This bracket stops an instrument's access door, holds it shut by a magnet and carries the switch that cuts off the laser. Depths are from the switch's mounting plane.
- It stands on an aluminium deck with two M4 threads, 20 mm apart and 23 mm behind the plane.
- The door's steel striker, 30 mm wide, comes to rest 82 mm above the deck. It reaches 16.5 mm behind the plane.
- A disc magnet, 6 × 3 mm, must end 0.5 mm below the striker.
- The switch sits ahead of the plane on two M2 screws 9.5 mm apart, with its plunger 2.5 mm left of their middle, seen from the front, and under the middle of the striker. It switches with its plunger's tip 8.4 mm above the screws, and should be set 0.3 mm beyond that.
- A hand pressing the door with 10 N, 260 mm from the hinge, loads the rest 169 mm from it: 10 × 260 / 169 = 15 N.
- 800 a year.

Door stop, magnet and switch all refer to the striker's underside, so one piece carries all three. It is a strip of 2 mm sheet, 34 mm wide, bent twice: a foot, an upright and a shelf whose top lies 82 mm above the deck. Aluminium doesn't draw the magnet's field away from the striker.

The magnet is glued into a 6.1 mm hole in the shelf, 11 mm behind the switch's plane. Its face lies 0.5 mm down, so the door lands on the shelf and never on the brittle magnet.

The switch's holes are 3.2 mm for M2 screws. That gives 0.6 mm of adjustment each way, enough to set the 0.3 mm. These holes and the magnet's lie close to the upper bend and would distort, so they are drilled after bending.

The 15 N acts 10 mm from the middle of the upright. Across the switch's holes that gives 150 N mm / 18.4 mm³ = 8 MPa, which is little for 5052.

The part in build123d (millimetres):

```python
"""Catch bracket. z = 0 is the shelf's top, 82 above the deck; y = 0 is the switch's mounting plane, and +y lies behind it."""

from build123d import *

PLATE_T = 6
BAR_H = 100
BASE = 107  # with the two sizes above, gives the height of the deck's top in the instrument
UNDER_DECK = BASE + BAR_H
DECK = UNDER_DECK + PLATE_T
CATCH_X = 65
CATCH_Y = -232
CATCH_Z = 295
MAGNET_Y = 11
PLUNGER_UP, SWITCH_PITCH, SWITCH_HOLE = 8.1, 9.5, 3.2  # the interlock is set in its wide holes, 0.3 past its switching point
CLEAR = {2.5: 2.9, 3: 3.4, 4: 4.5, 5: 5.5}
DOWN = (Align.CENTER, Align.CENTER, Align.MAX)
FACING = {"+z": (0, 0, 0), "-z": (180, 0, 0), "+x": (0, 90, 0), "-x": (0, -90, 0), "+y": (-90, 0, 0), "-y": (90, 0, 0)}
CUT = Mode.SUBTRACT


def facing(way, level, points, frame=Location()):
    """Places on the face that looks that way at that level; points are its other two coordinates."""
    k = "xyz".index(way[1])
    return [frame * Location((*p[:k], level, *p[k:]), FACING[way]) for p in points]


def pair(pitch, x=0, y=0):
    return [(x - pitch / 2, y), (x + pitch / 2, y)]


def holes(places, d, depth):
    with Locations(*places):
        Cylinder(d / 2, depth, align=DOWN, mode=CUT)


def folded(points, t, width):
    """Bent sheet along x: points are (y, z) on the middle of the sheet, inside radius t."""
    with BuildPart() as sheet:
        with BuildSketch(Plane.YZ):
            with BuildLine():
                FilletPolyline(*points, radius=1.5 * t)
            trace(line_width=t)
        extrude(amount=width / 2, both=True)
    return sheet.part


BRACKET_T = 2
CATCH_FOLD = [(30, DECK + 1 - CATCH_Z), (1, DECK + 1 - CATCH_Z), (1, -1), (MAGNET_Y + 7, -1)]
CATCH = Pos(CATCH_X, CATCH_Y, CATCH_Z)
CATCH_FOOT = pair(20, 0, 23)
INTERLOCK = CATCH * Location((2.5, 0, -PLUNGER_UP), FACING["-y"])

with BuildPart() as bracket:
    add(folded(CATCH_FOLD, BRACKET_T, 34))
    holes(facing("+z", DECK + BRACKET_T - CATCH_Z, CATCH_FOOT), CLEAR[4], BRACKET_T)
    holes(facing("+z", 0, pair(SWITCH_PITCH), CATCH.inverse() * INTERLOCK), SWITCH_HOLE, BRACKET_T)
    holes([Pos(0, MAGNET_Y, 0)], 6.1, BRACKET_T)

result = bracket.part
```
